At the front of a robot's wrist a rectangular tube slides in and out, and a hand rolls on its end. This part closes the tube, holds the roll bearing and takes the push of the actuator.

Zero is the tube's front end, z forward, x up, y right. The tube is 75 high and 55 wide with 4 mm walls. It has countersunk M4 holes in top and bottom at z = -12 and -30, y = ±16. The crossed roller bearing is 45 × 70 × 10 with a split outer ring that must be squeezed shut endwise; it lies from z = 14 to 24. The hand's spindle, 45 in diameter, turns in this part and runs on back into the tube. Its retaining ring, 52.3 across without its lugs, comes in from the front with the bearing and sits right behind it, from z = 12.25 to 14. The bearing's cover ring is 86 across, with six M3 screws on a 78 circle.

The actuator's eye bolts down with an M6 onto a face at x = 53, at y = -47, z = 7. It pushes with up to 800 N, 14 above that face. The hand carries 265 N at z = 313. Outdoors, 100 a year.

Tube, bearing and actuator meet here at three different places, so one stiff block of 6061-T6 is simplest. It is milled in two set-ups, with the side holes drilled in a jig.

Behind, a 66.7 × 46.7 mm plug goes 40 mm into the tube, 0.15 clear a side. The 45 mm spindle turns in a 54 mm bore, 4.5 clear all round, which is wider than the plug and opens its sides; even a 46 mm bore would leave them only 0.35 thick. Two tongues remain, top and bottom, and these hold the eight M4 threads.

In front, an 86 mm boss holds the bearing in a 70 mm seat only 9.9 deep. The bearing stands 0.1 proud, so the cover ring squeezes its split outer ring shut. Behind it a 62 mm relief, 4 deep, frees the inner ring and the spindle's retaining ring.

The actuator pushes 67 above and 47 beside the axis: 800 N × 82 mm = 66 N·m. Its ear is therefore part of the 14 mm front plate, with an M6 thread 13 deep.

CAD program (OpenSCAD, mm):

```openscad
// Wrist nose. Closes the slide tube and holds the roll bearing; its ear takes the actuator's rod. X up, Z forward from the tube's end.

$fn = 180;
eps = 0.01;

TUBE = 70;
TUBE_WALL = 4;
SPIGOT = 40;
BOX_H = 90;
SLIDE = [75, 55];
SLIDE_X = [165, 474];
ROLL_SEAT = 488;

REACH_Z = -47;
NOSE_SCREWS_X = [SLIDE_X[1] - 30, SLIDE_X[1] - 12];
ROLL_RING_PCD = 78;
ROLL_NIP = 0.1;  // the roll bearing stands so far out of its seat, and the roll ring presses its split outer ring shut
SNUG = 0.15;
SLIDE_IN = [for (s = SLIDE) s / 2 - TUBE_WALL - SNUG];

top = BOX_H / 2;
ear = BOX_H / 2 + 8;
face = ROLL_SEAT + 10 - ROLL_NIP - SLIDE_X[1];
nose_d = 86;
blend_r = 3.5;

function unit(v) = v / norm(v);

// Points of the arc that rounds corner p between its neighbours.
function corner_arc(before, p, after, r, steps = 24) =
    let (
        a = unit(before - p),
        b = unit(after - p),
        half = acos(a * b) / 2,
        centre = p + unit(a + b) * r / sin(half),
        from = p + a * r / tan(half) - centre,
        start = atan2(from[1], from[0]),
        sweep = (cross(-a, b) > 0 ? 1 : -1) * (180 - 2 * half)
    )
    [for (k = [0 : steps]) let (t = start + sweep * k / steps) centre + r * [cos(t), sin(t)]];

// A face through corners [x, y, radius].
module rounded(corners) {
    n = len(corners);
    xy = [for (c = corners) [c[0], c[1]]];
    polygon([
        for (i = [0 : n - 1])
            each corner_arc(xy[(i + n - 1) % n], xy[i], xy[(i + 1) % n], corners[i][2])
    ]);
}

// Fillets in the corners between a disc about the origin and the edges at y = +-edge.
module blends(d, edge, r) {
    y = edge + r;
    x = sqrt(pow(d / 2 + r, 2) - y * y);
    for (sx = [-1, 1], sy = [-1, 1])
        difference() {
            polygon([[0, 0], [sx * x, sy * edge], [sx * x, sy * y]]);
            translate([sx * x, sy * y]) circle(r);
        }
}

// A hole down from the origin, open at the top.
module hole(d, depth) {
    translate([0, 0, -depth]) cylinder(d = d, h = depth + eps);
}

// A hole with a 45 degree lead-in, 1 wider at the mouth.
module seat(d, depth) {
    hole(d, depth);
    translate([0, 0, -0.5]) cylinder(d1 = d, d2 = d + 1 + 2 * eps, h = 0.5 + eps);
}

module plate() {
    rounded([
        [-top, -TUBE / 2, 4],
        [top - 10, -TUBE / 2, 5],
        [top - 10, REACH_Z - 9, 3],
        [ear, REACH_Z - 9, 3],
        [ear, -20, 3],
        [top, -14, 6],
        [top, TUBE / 2, 4],
        [-top, TUBE / 2, 4]
    ]);
    blends(nose_d, TUBE / 2, blend_r);
}

difference() {
    union() {
        linear_extrude(14) plate();
        cylinder(d = nose_d, h = face);

        // spigot in the slide tube
        translate([0, 0, -SPIGOT])
            linear_extrude(SPIGOT + eps)
                offset(r = 2)
                    square([2 * SLIDE_IN[0] - 4, 2 * SLIDE_IN[1] - 4], center = true);
    }

    // bore and roll bearing seat
    translate([0, 0, face]) {
        hole(54, face + SPIGOT + eps);
        hole(62, 14 - ROLL_NIP);
        seat(70, 10 - ROLL_NIP);
    }

    // roll ring screws, M3
    for (k = [0 : 5])
        rotate([0, 0, 60 * k])
            translate([ROLL_RING_PCD / 2, 0, face])
                hole(3, 9);

    // actuator's rod, M6
    translate([ear, REACH_Z, 7])
        rotate([0, 90, 0])
            hole(6, 13);

    // slide tube screws, M4
    for (side = [-1, 1], y = [-16, 16], x = NOSE_SCREWS_X)
        translate([side * SLIDE_IN[0], y, x - SLIDE_X[1]])
            rotate([0, side * 90, 0])
                hole(4, 8.2);
}
```
